- Job: carry six solar foils level around the rotors of a micro quadcopter. Four pieces meet end to end in a hoop. 40 a year.
- Datum: the craft's centre and this piece's middle line. The piece spans 45 degrees either side.
- Foils: 24.5 x 11.8 mm in thin frames, pointing outward, centred at radius 53, at 7.5, 22.5 and 37.5 degrees each side. The contacts at both tips must stay reachable from below.
- Supports: two 0.8 mm beams start from a point on the middle line at radius 22.6 and run outward at ±45 degrees to it. Their tabs, 3 mm long and 0.6 mm high, are centred 24.8 and 45.1 mm from that point.
- Room: between radius 39 and 70.
- Load: about 0.2 N on landing, foils included.
- Every tenth of a gram counts.

The foils weigh almost nothing, so this is mostly a matter of removing wood. I laser-cut 0.6 mm plywood, flush with the tabs, with the face grain along the middle line so that it runs roughly along the spokes.

The band runs from radius 41.5 to 63.5. The foil tips reach from 40.75 to 65.25, so both contacts overhang the wood and can be wired from below. Three windows of 25 degrees, one under each pair of foils, leave 3.5 mm rims and spokes that catch the foils' edges.

At the four beam tabs I add lugs of 5.6 x 4.8 mm with slots of 3.2 x 1.0 mm, because the slots would otherwise break out of the rims. The outer lugs reach radius 66.4; the inner ones cut two overhangs to 0.4 mm. Each end stops 0.05 mm short of the 45 degree line, which makes a 0.1 mm glue joint with the neighbour. Two 1.4 mm holes lie in the outer rim.

The part in FreeCAD (millimetres):

```python
"""Ring quarter. Carries one string of six cells; its middle line passes over a motor."""

import math
import FreeCAD as App
import Part
from FreeCAD import Vector

MOTOR_PITCH = 32
HALF_PITCH = MOTOR_PITCH / 2
MOTOR_R = HALF_PITCH * math.sqrt(2)
WOOD = 0.8                                  # ribs
RING_T = 0.6
SLOT_PLAY = 0.2                             # filled by the epoxy
TAB = 3
RIB_HEIGHT = 22.2
BELLY_R, BELLY_FROM = 28, 35.2
POST_R, POST_FROM = 14, 25.3
WINDOW_CORNER = 1.2
RIB_END = BELLY_FROM + math.sqrt(BELLY_R**2 - (BELLY_R - RIB_HEIGHT) ** 2)
RING_TABS = (POST_FROM + POST_R + TAB / 2, RIB_END - TAB / 2)
RING_OUT, RING_IN, RING_RIM = 63.5, 41.5, 3.5
RING_GAP, RING_CORNER = 0.1, 2.5            # the gap is the glue line that splices the quarters into a hoop
RING_WINDOW = 25                            # degrees; the windows' sides lie under the cells
RING_HOLE, RING_HOLE_R = 1.4, 61
LUG_LENGTH, LUG_WIDTH, LUG_CORNER, LUG_BLEND = 5.6, 4.8, 0.4, 1
CELLS = 24
CELL_PITCH = 360 / CELLS
Z = Vector(0, 0, 1)


def polar(r, angle):
    return Vector(r * math.cos(math.radians(angle)), r * math.sin(math.radians(angle)), 0)


def sector(r_in, r_out, angle, gap=0):
    """Plate between two radii, centred on +x; each side is set back by half the gap."""
    a_in = angle / 2 - math.degrees(math.asin(gap / 2 / r_in))
    a_out = angle / 2 - math.degrees(math.asin(gap / 2 / r_out))
    outline = Part.Wire([
        Part.LineSegment(polar(r_in, -a_in), polar(r_out, -a_out)).toShape(),
        Part.Arc(polar(r_out, -a_out), polar(r_out, 0), polar(r_out, a_out)).toShape(),
        Part.LineSegment(polar(r_out, a_out), polar(r_in, a_in)).toShape(),
        Part.Arc(polar(r_in, a_in), polar(r_in, 0), polar(r_in, -a_in)).toShape(),
    ])
    return Part.Face(outline).extrude(Vector(0, 0, RING_T))


def plate(length, width):
    return Part.makeBox(length, width, RING_T, Vector(-length / 2, -width / 2, 0))


def upright(shape):
    """Edges that run through the thickness."""
    return [e for e in shape.Edges if abs(e.CenterOfMass.z - RING_T / 2) < 0.001]


def on_rim(shape):
    return [e for e in upright(shape) if abs(math.hypot(e.CenterOfMass.x, e.CenterOfMass.y) - RING_OUT) < 0.001]


tabs = [
    App.Placement(Vector(MOTOR_R, 0, 0), App.Rotation(Z, side))
    * App.Placement(Vector(at - HALF_PITCH, 0, 0), App.Rotation())
    for side in (45, -45) for at in RING_TABS
]

window = sector(RING_IN + RING_RIM, RING_OUT - RING_RIM, RING_WINDOW)
window = window.makeFillet(WINDOW_CORNER, upright(window))
windows = [window.rotated(Vector(0, 0, 0), Z, angle) for angle in (-2 * CELL_PITCH, 0, 2 * CELL_PITCH)]

quarter = sector(RING_IN, RING_OUT, 90, RING_GAP)
quarter = quarter.makeFillet(RING_CORNER, on_rim(quarter))
quarter = quarter.cut(windows)

lug = plate(LUG_LENGTH, LUG_WIDTH)
lug = lug.makeFillet(LUG_CORNER, upright(lug))
quarter = quarter.fuse([lug.transformed(tab.toMatrix()) for tab in tabs]).removeSplitter()
quarter = quarter.makeFillet(
    LUG_BLEND,
    [e for e in on_rim(quarter) if min((e.CenterOfMass - tab.Base).Length for tab in tabs) < LUG_LENGTH],
)

slot = plate(TAB + SLOT_PLAY, WOOD + SLOT_PLAY)
slots = [slot.transformed(tab.toMatrix()) for tab in tabs]
holes = [
    Part.makeCylinder(RING_HOLE / 2, RING_T, polar(RING_HOLE_R, angle))
    for angle in (CELL_PITCH, -CELL_PITCH)
]
quarter = quarter.cut(slots + holes)

result = quarter
Part.show(result)
```
